The lower half of a flat box on the back of a therapy glove. The box holds an air distributor and keeps the hoses from being tugged off its barbs.

Origin at the middle of the underside, z up, y toward the fingers. The distributor is an 8 mm tube along x, 63 mm long with its caps, with its axis at y −1, z 6. Hoses leave it toward +y at x ±9 and ±27, and toward −y at x ±6. They are 7 mm thick, and 7.6 mm over the barbs, which start 5 mm from the tube's axis and have their ridge 4 mm further out.

The cover meets you at z 6 and copies your outline, hose notches, cradles and ribs. Its three 4.8 mm bosses come down to z 3.7 at (0, 10) and (±24, −12). Tapping screws of 2.2 × 8 mm, with heads 4.2 mm wide and 1.8 mm high, enter from below. The underside is glued to cloth. Stay within 78 × 42 mm. 20,000 a year.

The joint at z 6 runs through the distributor's axis, so this half is an open tray into which tube and hoses are laid from above. It measures 70 × 38 mm, with bowed front and sides and 1.3 mm walls. Half-round notches for 9 mm holes let the hoses out.

Two cradles at x ±18 carry the tube with 0.15 mm of play all round. Behind each barb's ridge stands a rib with a half-round of 7.2 mm. With its twin in the cover it bites 0.2 mm into the 7.6 mm hose all round, which helps to keep a tug from drawing the hose off. The barb still bears the pull, since its ridge lies outside the rib. The ribs also stop the distributor from sliding or rolling.

Each screw has a well 2.2 mm deep, which sinks its head 0.4 mm and leaves the glued face flat. Above it a 5.1 mm socket, 1 mm deep, locates the cover's boss. ABS glues well and keeps its shape. The tray is injection moulded with draft on walls and ribs.

The part in build123d (millimetres):

```python
"""Manifold base."""

from math import radians, tan
from build123d import *

DRAFT = 1
STRETCHED_D = 7.6  # of a hose over a barb
AIR_BORE = 2.5
BOX_HALF, BOX_DEPTH, BOX_CORNER = 35, 19, 5
BOX_REAR_HALF, BOX_FRONT_HALF, BOX_BOW = 29, 34.5, 4
BOX_SPLIT = 6
BOX_WALL = 1.3
PORT_PITCH, PORT_HOLE_D = 18, 9
FRONT_PORTS = {name: (1.5 - k) * PORT_PITCH for k, name in enumerate(("little", "ring", "middle", "index"))}
REAR_PORT_X, SUPPLY_BORE = 6, 3.2  # the inlet barb takes any tug on the hose
SUPPLY_PORT, THUMB_PORT = REAR_PORT_X, -REAR_PORT_X
SCREWS = [(0, 10), (24, -12), (-24, -12)]
SCREW_SEAT = 2.2
BOSS_D = 4.8
BOSS_Z = 3.7
WELL_D = 7.4
WELL_BORE = 4.9
CLEAR_D = 2.5
RAIL_Y = -1
RAIL_D = 8
RAIL_HALF = 30.5
RAIL_BOSS = 5
BOX_PLAY = 0.15
RAIL_PORTS = [(x, 1, AIR_BORE) for x in FRONT_PORTS.values()] + [(SUPPLY_PORT, -1, SUPPLY_BORE), (THUMB_PORT, -1, AIR_BORE)]
CRADLE_T = 1
JAW_W, JAW_T, JAW_AT, JAW_SQUEEZE = 10, 1.1, 1.8, 0.2  # ribs of base and cover that clamp each hose behind its barb


def box_outline(inset, z):
    """A straight rear edge, bowed sides and a bowed front."""
    with BuildSketch() as plan:
        with BuildLine():
            rear, front = (BOX_REAR_HALF, -BOX_DEPTH), (BOX_FRONT_HALF, BOX_DEPTH - BOX_BOW)
            ThreePointArc(rear, (BOX_HALF, 6), front)
            Line((0, -BOX_DEPTH), rear)
            mirror(about=Plane.YZ)
            ThreePointArc(front, (0, BOX_DEPTH), (-front[0], front[1]))
        make_face()
        fillet(plan.vertices().filter_by(lambda v: abs(v.X) > 1), BOX_CORNER)
        if inset:
            offset(amount=-inset)
    return Pos(0, 0, z) * plan.face()


def box_shell(far):
    """An open tray from the split to z = far."""
    slope, floor = tan(radians(2 * DRAFT)), far + BOX_WALL * (1 if far < BOX_SPLIT else -1)
    outside = [box_outline(0, BOX_SPLIT), box_outline(slope * abs(far - BOX_SPLIT), far)]
    inside = [box_outline(BOX_WALL, BOX_SPLIT), box_outline(BOX_WALL + slope * abs(floor - BOX_SPLIT), floor)]
    with BuildPart() as shell:
        loft(outside, ruled=True)
        fillet(shell.faces().sort_by(Axis.Z)[0 if far < BOX_SPLIT else -1].edges(), 0.8)
        loft(inside, ruled=True, mode=Mode.SUBTRACT)
        fillet(shell.faces().sort_by_distance((0, 0, floor))[0].edges(), 0.5)
        for xs, direction in ((FRONT_PORTS.values(), -1), ((SUPPLY_PORT, THUMB_PORT), 1)):
            with BuildSketch(Plane.XZ):
                with Locations(*[(x, BOX_SPLIT) for x in xs]):
                    Circle(PORT_HOLE_D / 2)
            extrude(amount=direction * (BOX_DEPTH + 1), mode=Mode.SUBTRACT)
        with BuildSketch(Plane.XY.offset(floor)):  # cradles for the distributor
            with Locations(*[(side * PORT_PITCH, RAIL_Y) for side in (1, -1)]):
                Rectangle(CRADLE_T + 0.2, RAIL_D + 3)
        extrude(amount=BOX_SPLIT - floor, taper=DRAFT)
        with Locations((0, RAIL_Y, BOX_SPLIT)):
            Cylinder(RAIL_D / 2 + BOX_PLAY, 2 * RAIL_HALF, rotation=(0, 90, 0), mode=Mode.SUBTRACT)
        jaws = [(x, RAIL_Y + direction * (RAIL_BOSS + JAW_AT)) for x, direction, _ in RAIL_PORTS]
        with BuildSketch(Plane.XY.offset(floor)):  # jaws, which also keep the distributor from rolling and sliding
            with Locations(*jaws):
                Rectangle(JAW_W, JAW_T)
        extrude(amount=BOX_SPLIT - floor, taper=DRAFT / 2)
        with Locations(*[(x, y, BOX_SPLIT) for x, y in jaws]):
            Cylinder(STRETCHED_D / 2 - JAW_SQUEEZE, JAW_T + 0.2, rotation=(90, 0, 0), mode=Mode.SUBTRACT)
    return shell.part


shell = box_shell(0)
with BuildPart() as base:
    add(shell)
    with BuildSketch(Plane.XY.offset(BOX_WALL)):
        with Locations(*SCREWS):
            Circle(WELL_D / 2)
    extrude(amount=BOSS_Z + 1 - BOX_WALL, taper=DRAFT)
    with BuildSketch(Plane.XY.offset(BOSS_Z)):  # sockets that locate the cover's bosses
        with Locations(*SCREWS):
            Circle(BOSS_D / 2 + BOX_PLAY)
    extrude(amount=1, mode=Mode.SUBTRACT)
    with Locations(Plane.XY.reverse()):
        with Locations(*[(x, -y) for x, y in SCREWS]):
            CounterBoreHole(CLEAR_D / 2, WELL_BORE / 2, SCREW_SEAT, BOX_SPLIT)

result = base.part
```
